A servo turns a drone's camera about its roll axis through a toothed belt. This plate holds the servo beside the vertical 25 mm tube above that axis.

Datum: the roll axis; x up the tube, y sideways.
- The plate lies on two tube clamps, its near face 15.5 mm from the tube's axis. Their M3 screws come from the far side at x = 49 and 81, y = ±15.5.
- Servo output at (52.05, −32). Its body, 40.4 × 20, is centred at (62.15, −32) with its length along x; ear holes lie 24.75 along and 5 across from that centre.
- The belt needs 0.5 mm of adjustment either way along x.
- Two M3 posts for an angle sensor at (58, 0) and (72, 0).
- A bearing plate fills the space below x = 33.8 around the tube.
- Belt pull: 87 N towards the roll axis, 31 mm from the tube's axis.
- 500 a year, outdoors.

Everything mounts on one plane, so this is a flat 2 mm plate of 7075-T6, laser-cut and anodised. Self-clinching nuts in 4.2 mm holes take the four clamp screws.

The servo drops through a window of 41.8 × 20.6 mm. That leaves 0.7 mm at each end, so the body can follow the 0.5 mm of travel in the slotted ear holes. The plate runs past both ends of the window and closes round it as a frame, with 4.5 mm of metal on the outer side. An open fork would let the servo twist under the belt.

Beside the tube the lower edge lies at x = 35.5, which clears the bearing plate by 1.7 mm. The sideways part of the belt pull is 87 × 32/61.1 = 46 N. At 31 mm it tries to turn the plate round the tube with 1.4 N m, which two friction clamps hold easily.

The model, in OpenSCAD:

```openscad
// Roll servo plate.

$fn = 96;

PLATE = 2;
M3_HOLE = 3.2;
NUT_HOLE = 4.2;
EYE = 4.8; // radius of a plate round a screw: the edge distance that a clinch nut asks
CORNER = 2;
CLAMP = 15.5; // from a tube's axis to the clamp's screws, and to its faces
ROLL_SERVO_CLAMPS = [49, 81];
SENSOR_POSTS = [58, 72];
BELT_CENTRES = 61.1;
ROLL_SERVO_Y = -32;
ROLL_SERVO = [sqrt(pow(BELT_CENTRES, 2) - pow(ROLL_SERVO_Y, 2)), ROLL_SERVO_Y];
SERVO_L = 40.4;
SERVO_W = 20;
SERVO_MID = -10.1;
SERVO_EARS = 54.5;
SERVO_HOLES = [for (x = [-24.75, 24.75], y = [-5, 5]) [SERVO_MID + x, y]];
SERVO_TRAVEL = 1; // in the slots that tension the belt
ROLL_SERVO_ROOT = [35.5, 90.5]; // above the roll axis: the plate carries the servo's frame past both ends of its window

// The screws of clamps that stand along x.
function clamp_holes(stations) = [for (x = stations, y = [-CLAMP, CLAMP]) [x, y]];

ROLL_SENSOR_HOLES = [for (x = SENSOR_POSTS) [x, 0]];

module holes(points, d) {
    for (p = points)
        translate(p) circle(d = d);
}

// Window and slotted ear holes for a standard servo, about its output.
module servo_cutout() {
    translate([SERVO_MID, 0])
        offset(r = 1.2) offset(delta = -1.2)
            square([SERVO_L + SERVO_TRAVEL + 0.4, SERVO_W + 0.6], center = true);
    for (p = SERVO_HOLES)
        translate(p)
            hull()
                for (x = [-SERVO_TRAVEL / 2, SERVO_TRAVEL / 2])
                    translate([x, 0]) circle(d = M3_HOLE);
}

low = ROLL_SERVO_CLAMPS[0];
top = ROLL_SERVO_CLAMPS[1];
foot = ROLL_SERVO_ROOT[0];
head = ROLL_SERVO_ROOT[1];
edge = CLAMP + EYE;
far = ROLL_SERVO[1] - SERVO_W / 2 - EYE;
middle = ROLL_SERVO[0] - SERVO_MID;
half = SERVO_EARS / 2 + CORNER;
fillet = 3;

module outline() {
    // rounds the outer and the inner corners
    offset(r = -fillet) offset(r = 2 * fillet) offset(delta = -fillet)
        polygon([
            [low - EYE, edge],
            [foot, 0],
            [foot, -edge],
            [middle - half, -edge - EYE],
            [middle - half, far],
            [middle + half, far],
            [middle + half, -edge - EYE],
            [head, -edge],
            [top + EYE, edge]
        ]);
}

linear_extrude(height = PLATE)
    difference() {
        outline();
        translate(ROLL_SERVO) rotate(180) servo_cutout();
        holes(clamp_holes(ROLL_SERVO_CLAMPS), NUT_HOLE);
        holes(ROLL_SENSOR_HOLES, M3_HOLE);
    }
```
